Tools bolt to this part at the end of a robot arm, to ISO 9409-1-50-4-M6: four M6 threads and a 6 mm dowel hole on a 50 mm circle, a 31.5 mm recess 6 mm deep, and a 63 mm pilot 6 mm long. Behind it is the drive's output face, our datum, with a 32 mm pilot standing 7.7 mm proud, eight M3 threads and a 3 mm dowel on a 54 mm circle (the threads are 6.5 mm long and start 4.5 mm behind the datum, under a plate with clearance holes), and up to 54 N m; round it a fixed housing, 96 mm across, ends 14.5 mm in front of the datum and holds an 84 mm lip seal at 6.5 to 10.5 mm. A keyed contact socket, with a 10 mm body and a 13 mm collar 2 mm thick, must lie flush in the recess's floor with its wires going back through the drive; tool and load bend the flange with about 13 N m in coolant mist, and 200 are needed a year.

The standard fixes the front and the drive fixes the back, so my choice is mainly the thickness. I make it 17 mm. The tool face then stands 2.5 mm proud of the housing, and a wide tool clears it as it turns. It also leaves 3 mm of floor between the tool's recess and the room for the drive's pilot, and the socket's collar sinks 2 mm into that.

The eight M3 screws go in from the front, their heads sunk 11.5 mm deep so that 5.5 mm of the flange is clamped. With the drive's 4.5 mm plate that makes 10 mm, so screws 16 mm long reach 6 mm into the threads. At 54 N m each carries 54 / 0.027 / 8 = 250 N by friction. They sit between the M6 threads, with over 4 mm of metal left between the holes.

The rim is 84 mm across and 11 mm thick, and the seal's lip runs directly on it. I turn the part from 7075-T6, for strong tool threads, and hard anodise it so that the lip doesn't wear a track.

The part in CadQuery (millimetres):

```python
"""Tool flange."""

import math
import cadquery as cq

LEAD_IN = 0.5
PITCH = {2: 0.4, 2.5: 0.45, 3: 0.5, 4: 0.7, 6: 1}
CLEAR = {2: 2.4, 2.5: 2.9, 3: 3.4, 4: 4.5, 6: 6.6}
CAP_HEAD = {2: 3.8, 2.5: 4.5, 3: 5.5, 4: 7, 6: 10}  # ISO 4762
SLIP = 0.02  # play of a pilot, taken off the male part
SMALL = dict(
    m=3, hat=3, race_width=15, spline=6.5,
    out_pcd=54, out_bolts=8, out_plate=4.5, pilot=32, web=5.5,
    bearing_width=5, cam_m=2, cam_sink=2.2,
    front_seal_width=3, hub_wall=2.5,
)
WASHER = 0.7
DOWEL = 3
SEAL_SINK = 0.5
d = SMALL
d["top"] = d["hat"] + 1 + d["race_width"] + d["spline"]  # front of the gear unit
d["face"] = d["top"] + d["out_plate"]  # where the next link is bolted on
d["front"] = d["top"] + max(0.5, d["cam_m"] - d["cam_sink"] + 0.7)  # the front bearing clears the heads of the wave generator's screws
d["washer_seat"] = d["front"] + d["bearing_width"] + WASHER
d["seal_seat"] = d["washer_seat"] + SEAL_SINK + d["front_seal_width"]
d["nose"] = d["seal_seat"] + d["hub_wall"]
FLANGE_D, FLANGE_THICK, FLANGE_PILOT, FLANGE_STEP, FLANGE_RECESS, FLANGE_RECESS_DEPTH, FLANGE_PCD = 84, 17, 63, 6, 31.5, 6, 50
FLANGE_HOLES = (45, 135, 225, 315)
FLANGE_TAP = 10
FLANGE_DOWEL_ANGLE = 90
NOSE_ROOM = 0.3  # over the drive's hub
CONTACT_D = 10
CONTACT_COLLAR = 13
CONTACT_SINK = 2
CONTACT_KEY = 3


def polar(radius, angle, z=0):
    return radius * math.cos(math.radians(angle)), radius * math.sin(math.radians(angle)), z


def turned(profile):
    """The solid of a closed (radius, z) profile."""
    return cq.Workplane("XZ").polyline(profile).close().revolve(360, (0, 0, 0), (0, 1, 0))


def drilled(diameter, depth):
    """A blind hole down from z = 0 that ends in the drill's point."""
    return turned([(0, 0), (diameter / 2, 0), (diameter / 2, -depth), (0, -depth - 0.3 * diameter)])


def tapped(m, depth):
    """A blind thread down from z = 0, with its core hole three pitches deeper."""
    core, floor = (m - PITCH[m]) / 2, depth + 3 * PITCH[m]
    return turned([(0, 0), (m / 2, 0), (m / 2, -depth), (core, -depth), (core, -floor), (0, -floor - 0.6 * core)])


def tool_flange_profile():
    step = FLANGE_THICK - FLANGE_STEP
    floor, room = FLANGE_THICK - FLANGE_RECESS_DEPTH, d["nose"] - d["face"] + NOSE_ROOM
    bore, rim, pilot, recess = d["pilot"] / 2, FLANGE_D / 2, (FLANGE_PILOT - SLIP) / 2, FLANGE_RECESS / 2
    return [
        (bore, LEAD_IN), (bore + LEAD_IN, 0),
        (rim - 1, 0), (rim, 1),
        (rim, step - LEAD_IN), (rim - LEAD_IN, step),
        (pilot, step),
        (pilot, FLANGE_THICK - LEAD_IN), (pilot - LEAD_IN, FLANGE_THICK),
        (recess + LEAD_IN, FLANGE_THICK), (recess, FLANGE_THICK - LEAD_IN),
        (recess, floor), (CONTACT_D / 2, floor), (CONTACT_D / 2, room), (bore, room),
    ]


def contact_collar():
    """The collar of the tool's socket; its key points at the dowel."""
    x, y, _ = polar(CONTACT_COLLAR / 2, FLANGE_DOWEL_ANGLE)
    return (
        cq.Workplane("XY", origin=(0, 0, FLANGE_THICK - FLANGE_RECESS_DEPTH))
        .circle(CONTACT_COLLAR / 2)
        .extrude(-CONTACT_SINK)
        .moveTo(x, y)
        .circle(CONTACT_KEY / 2)
        .extrude(-CONTACT_SINK)
    )


flange = (
    turned(tool_flange_profile())
    .faces(">Z")
    .workplane(origin=(0, 0, FLANGE_THICK))
    .polarArray(d["out_pcd"] / 2, 180 / d["out_bolts"], 360, d["out_bolts"])
    .cboreHole(CLEAR[d["m"]], CAP_HEAD[d["m"]] + 0.5, FLANGE_THICK - d["web"])
)
for angle in FLANGE_HOLES:
    flange = flange.cut(tapped(6, FLANGE_TAP).translate(polar(FLANGE_PCD / 2, angle, FLANGE_THICK)))
flange = flange.cut(drilled(6, 8).translate(polar(FLANGE_PCD / 2, FLANGE_DOWEL_ANGLE, FLANGE_THICK)))
flange = flange.cut(contact_collar())
flange = flange.cut(
    drilled(DOWEL + 0.03, 7).rotate((0, 0, 0), (1, 0, 0), 180).translate(polar(d["out_pcd"] / 2, 270))
)

result = flange
```
